Before each launch the operator pushes a plug into the starboard side of a drone to connect its motor, and pulls it out first after landing. This part holds the socket there. The fuselage wall is 1 mm plastic with a routed opening 46 mm long and 24 mm high, corners 10 mm in radius; take its centre on the outer surface as datum. The socket's body is 21 x 10.4 mm. Its flange, 37 x 12 mm, has its front face 5 mm behind the mouth and two tapped M3 holes 29 mm apart, and is fitted from inside. The socket's mouth should lie about 4 mm below the outer surface, and nothing may reach further in than 15 mm, apart from the socket. Allow for a firm pull or push of 60 N. We need 40 a year.

A recessed floor keeps the socket's mouth out of the airstream and gives its flange something stiffer than a 1 mm wall. The part is printed in nylon powder, which forms the pocket and the curved flange together without a tool, and then painted.

The pocket fits the opening with 0.3 mm of play and ends flush with the fuselage. Its floor is 2 mm thick and lies about 7 mm down. The body's cut-out is 21.6 by 11 mm, with two 3.4 mm holes beside it for screws put in from outside.

A flange 1.2 mm thick reaches 5 mm past the opening on the inside of the wall. A pull on the plug presses it against the wall. A push loads the glue, but 60 N over about 690 mm² is only 0.09 MPa.

The model, in build123d:

```python
"""Arming well. Flush in the starboard shell, behind the blades' reach; the socket is screwed to the back of its floor.
x runs to port, y aft and z up, from an origin in the fuselage's middle plane; the opening's centre on the outer surface is at about (-78.8, 398, 42)"""

import functools
import math
from build123d import *

BOND = 0.15  # bond line round what is glued into a printed or laser-cut seat, or inside a formed skin
PLAY = 0.3  # round printed and laser-cut fits
M3_HOLE = 3.4
POD = [
    (58, 25, -25, 25, 0, 2, 2), (100, 35, -31, 36, 2, 2.1, 2.05), (160, 48, -36, 52, 8, 2.4, 2.2),
    (240, 63, -41, 72, 15, 2.8, 2.3), (320, 74, -44, 86, 22, 3.2, 2.4), (400, 79, -46, 95, 28, 3.6, 2.5),
    (480, 80, -48, 102, 33, 3.7, 2.5), (580, 78, -50, 104, 36, 3.5, 2.5), (680, 71, -47, 101, 39, 3.1, 2.4),
    (780, 61, -41, 95, 40, 2.8, 2.3), (900, 50, -27, 88, 41, 2.5, 2.2), (1050, 39, -8, 82, 43, 2.2, 2.1),
    (1200, 31, 10, 80, 47, 2, 2), (1390, 25, 30, 81, 56, 2, 2), (1504, 21, 41, 83, 62, 2, 2)]
POD_WALL = 1.0
POD_FIT = POD_WALL + BOND  # of what is glued inside the shells
POD_DRAFT = 0.03  # slope of back and belly away from the seam
NOSE_Y, BOOM_END = 58, 1504
LINER_WALL = 1.2  # thickness of the flange inside the fuselage wall
ARMING_AT, ARMING_WELL = (-72, 398, 42), (46, 24, 2)  # floor of the arming plug's well, to starboard; length, height, wall
OPENING_R = 10
XT90 = (21, 10.4, 18)
XT90_SCREWS = 29
HIGH = (Align.CENTER, Align.CENTER, Align.MAX)


def smooth(rows, t):
    """The values at t on smooth curves through the rows."""
    def slope(i, j):
        a, b, c = rows[max(i - 1, 0)], rows[i], rows[min(i + 1, len(rows) - 1)]
        if a is b or b is c:
            return (c[j] - a[j]) / (c[0] - a[0])
        h, g = b[0] - a[0], c[0] - b[0]
        return ((b[j] - a[j]) / h * g + (c[j] - b[j]) / g * h) / (h + g)

    k = min(max(sum(row[0] <= t for row in rows) - 1, 0), len(rows) - 2)
    a, b = rows[k], rows[k + 1]
    h = b[0] - a[0]
    u = (t - a[0]) / h
    return [(1 + 2 * u) * (1 - u) ** 2 * a[j] + u * (1 - u) ** 2 * h * slope(k, j)
            + u * u * (3 - 2 * u) * b[j] + u * u * (u - 1) * h * slope(k + 1, j) for j in range(1, len(a))]


def steps(a, b, count):
    return [a + (b - a) * k / count for k in range(count + 1)]


def curve(points, first=None, last=None):
    """A spline through the points at even parameters, with its end tangents if they are given."""
    tangents = None if first is None else [Vector(first), Vector(last)]
    return Edge.make_spline([Vector(p) for p in points], tangents, parameters=list(range(len(points))), scale=False)


def closed(*runs):
    """One outline from edges and single points, with straight lines across the gaps."""
    ends = [(run @ 0, run @ 1) if isinstance(run, Edge) else (Vector(run), Vector(run)) for run in runs]
    edges = []
    for run, (_, end), (start, _) in zip(runs, ends, ends[1:] + ends[:1]):
        edges += [run] * isinstance(run, Edge) + ([Edge.make_line(end, start)] if (end - start).length > 1e-6 else [])
    return Wire(edges)


def block(xs, ys, zs):
    return Solid.make_box(xs[1] - xs[0], ys[1] - ys[0], zs[1] - zs[0], Plane((xs[0], ys[0], zs[0])))


def pod_point(y, turn, inset=0):
    """(x, z) on the port side of the fuselage at y; turn runs from 0 on the back to pi on the belly."""
    def on(y, turn):
        half, low, high, mid, above, below = smooth(POD, y)
        s, c = math.sin(turn), math.cos(turn)
        n, rise = (above, high - mid) if c > 0 else (below, mid - low)
        r = (abs(s) ** n + abs(c) ** n) ** (-1 / n)
        draft = POD_DRAFT * min(max((n - 2) / 0.4, 0), 1)
        return Vector(half * r * s, mid + (rise - draft * half * r * abs(s)) * r * c)

    along = (on(y, turn + 0.01) - on(y, turn - 0.01)).normalized()
    out = Vector(-along.Y, along.X)
    flare = (on(y + 0.5, turn) - on(y - 0.5, turn)).dot(out)
    return on(y, turn) - out * inset * math.hypot(1, flare)


def pod_side(ys, inset, hand=1):
    """Half the section that fits at each of the stations ys, as an edge in (x, z)."""
    def point(turn):
        middle = Vector(0, smooth(POD, ys[0])[3])
        p = min((pod_point(y, turn, inset) for y in ys), key=lambda q: (q - middle).length)
        return Vector(hand * p.X, p.Y)

    turns = steps(0, math.pi, 16)
    nudge = turns[1] / 4
    return curve([point(t) for t in turns], (point(nudge) - point(0)) * 4, (point(math.pi) - point(math.pi - nudge)) * 4)


def pod_section(ys, inset):
    return Wire([pod_side(ys, inset), pod_side(ys, inset, -1)])


POD_STATIONS = steps(NOSE_Y - 6, BOOM_END + 6, 48)


@functools.cache
def pod(inset=0):
    return Solid.make_loft([Plane.XZ.offset(-y) * pod_section([y], inset) for y in POD_STATIONS])


def opening(points, gap=0):
    """A routed opening in (y, z) with round corners, or the cover that lies in it with that gap."""
    with BuildSketch() as outline:
        add(Face(closed(*points)))
        fillet(outline.vertices(), OPENING_R)
        if gap:
            offset(amount=-gap)
    return outline.wire()


ARMING = Location(Plane(ARMING_AT, x_dir=(0, 1, 0), z_dir=(-1, 0, 0)))
ARMING_CUT = [(ARMING_AT[1] + i * ARMING_WELL[0] / 2, ARMING_AT[2] + j * ARMING_WELL[1] / 2) for i, j in ((-1, -1), (1, -1), (1, 1), (-1, 1))]


def starboard(outline):
    """A side outline in (y, z), drawn through the starboard wall."""
    return Solid.extrude(Plane.YZ * Face(outline), (-120, 0, 0))


floor, wall = ARMING_AT[0], ARMING_WELL[2]
with BuildPart() as well:
    add((pod(POD_FIT) & starboard(opening(ARMING_CUT, -5))) - pod(POD_FIT + LINER_WALL))
    add(pod() & starboard(opening(ARMING_CUT, PLAY)) & block((-100, floor + wall), (300, 500), (0, 100)))
    add(starboard(opening(ARMING_CUT, wall)).moved(Pos(floor, 0, 0)), mode=Mode.SUBTRACT)
    with Locations(ARMING):
        Box(XT90[0] + 2 * PLAY, XT90[1] + 2 * PLAY, wall, align=HIGH, mode=Mode.SUBTRACT)
        with GridLocations(XT90_SCREWS, 1, 2, 1):
            Hole(M3_HOLE / 2, wall)

result = well.part
```
